At the elbow of a hand-pushed manipulator, two brakes keep the forearm from drifting. They need something to grip on the bearing housing.

Datum: the lower face of the housing and its upright axis.
- Housing: 160 mm outside, with six M6 threads on a 142.5 mm circle, the first at 15 degrees.
- A shaft seal, 125 mm outside, is pushed into the housing from this face and must stay there. The shaft's 80 mm collar passes through.
- Brakes: two, 90 degrees apart. Each has two round pads of 29 mm, centred 114 mm from the axis, pressed on with 1,350 N at friction 0.4. The brake's throat begins 132 mm from the axis.
- Torque: 246 N m with both set.
- Yearly need: 40. Indoors, no oil on the pads.

The pads reach 128.5 mm from the axis and the throat begins at 132, so the disc gets a radius of 130 mm: full contact, and 2 mm free at the rim.

Its 110 mm bore clears the shaft's collar and laps the seal's rim by 7.5 mm all round. So the screws that hold the disc also draw the seal home and keep it there. Six M6 share 246 / 0.071 = 3.5 kN, less than 600 N each. The brakes also pull the disc sideways: 2 x 0.4 x 1,350 = 1,080 N each, at right angles, makes 1.5 kN, or 255 N more a screw. So none of the screws carries over 850 N. They are countersunk, which leaves the underside flat.

Plate of 6.35 mm S355 is stiff enough between pads that press from both sides, and holding brakes make little heat. It is laser-cut, countersunk and tumbled. The faces stay as rolled and blackened, since paint would come off under the pads.

The model, in CadQuery:

```python
"""Elbow disc. Its underside is z = 0; its top, at z = 6.35, lies against the housing's lower face."""

import cadquery as cq

T6 = 6.35
CLEAR = {5: 5.5, 6: 6.6, 8: 9, 10: 11, 12: 13.5, 16: 17.5, 20: 22}  # ISO 273 clearance holes
BEARING_OD = 125
DISC_SCREWS, DISC_RIM = 6, 16

od = 160  # of the housing
pad_r = 114  # from the axis to the brake pads
disc_bore = 110
disc_pcd = (od + BEARING_OD) / 2

disc = (
    cq.Workplane("XY")
    .circle(pad_r + DISC_RIM)
    .circle(disc_bore / 2)
    .extrude(T6)
    # countersunk from the underside, where the local y axis points to -y
    .faces("<Z")
    .workplane(origin=(0, 0, 0))
    .polarArray(disc_pcd / 2, -15, 360, DISC_SCREWS)
    .cskHole(CLEAR[6], 2 * 2.24 * 3, 90)
)

result = disc
```
